The upper run of a robot's rubber track would sag between its end wheels. This piece carries it from below.

Datum: mid-plane of the track, y rearward from the middle wheel, z above the ground, in mm.
- The belt has a rib 13 wide on its inside. Its face runs at z 245.4, at up to 1.8 m/s, in both directions.
- Two posts stick out from the hull at y ±115, z 172. Each ends in a spigot 10.9 across and 8 long, with a washer 18 across screwed on its end.
- Middle wheel: radius 80 about (0, 115).
- Rear sprocket: radius 113.2 about (270, 143.2).
- Front wheel: radius 108.2 about (−270, 143.2), with a groove 14.5 wide down to radius 101.7. It moves back to y −240 when the belt is fitted.
- Load: about 1 kg of track, with jolts, in mud and grit.
- 120 a year.

The rib slides all the time the robot drives, so the guide itself should be the bearing material. Acetal runs dry against the belt and doesn't rust. An 8 mm sheet fits the spigots' length and stays inside the 13 mm rib, and the whole shape can be laser-cut without tooling.

The top edge lies at z 245.2, just under the rib. At both ends it falls 5 mm through a large radius, so that the rib runs on smoothly in either direction. The beam is 368 mm long. With the front wheel moved back, the guide's end enters that wheel's groove and still clears its floor by about 3.4 mm.

Two tapered legs reach down to the posts, with 11.2 mm holes for the 10.9 mm spigots. The middle stays 31 mm above the wheel. A triangle cut out above each post saves weight, though no sheet; such a small load doesn't need the material there.

The part in CadQuery (millimetres):

```python
"""Track guide."""

import math
import cadquery as cq


def mirrored(points):
    """A right half of an outline, closed by its mirror image."""
    return [*points, *[(-p[0], *p[1:]) for p in reversed(points) if p[0]]]


TOOTH_PITCH = 20
SPROCKET_TEETH = 36
TOOTH_H = 5
PITCH_R = SPROCKET_TEETH * TOOTH_PITCH / (2 * math.pi)
TIP_R = round(PITCH_R - 1.4, 1)
ROOT_R, BACK_R = TIP_R - TOOTH_H, TIP_R + 3
LUG_H = 27
AXLE_Z = BACK_R + LUG_H
RIB_H = 6
GUIDE_T, GUIDE_POSTS = 8, [(-115, 172), (115, 172)]


def slab(points):
    """A plate of the guide's thickness through (x, y, corner radius)."""
    body = cq.Workplane("XY").polyline([p[:2] for p in points]).close().extrude(GUIDE_T / 2, both=True)
    for x, y, r in points:
        body = body.edges(cq.selectors.NearestToPointSelector((x, y, 0))).fillet(r)
    return body


def make_track_guide():
    """Carries the upper run. Here x is the brief's y (rearward), y is its z (above the ground), and z = 0 is the track's mid-plane."""
    top = AXLE_Z + ROOT_R - RIB_H - 0.2
    part = slab(mirrored([(78, top - 19, 16), (104, 160, 8), (126, 160, 8), (152, top - 19, 16), (184, top - 14, 3), (184, top - 5, 3), (162, top, 30)]))
    for x in (-115, 115):
        part = part.cut(slab([(x, 184, 5), (x + 21, top - 17, 5), (x - 21, top - 17, 5)]))
    return part.faces(">Z").workplane(origin=(0, 0, 0)).pushPoints(GUIDE_POSTS).hole(11.2)


result = make_track_guide()
```
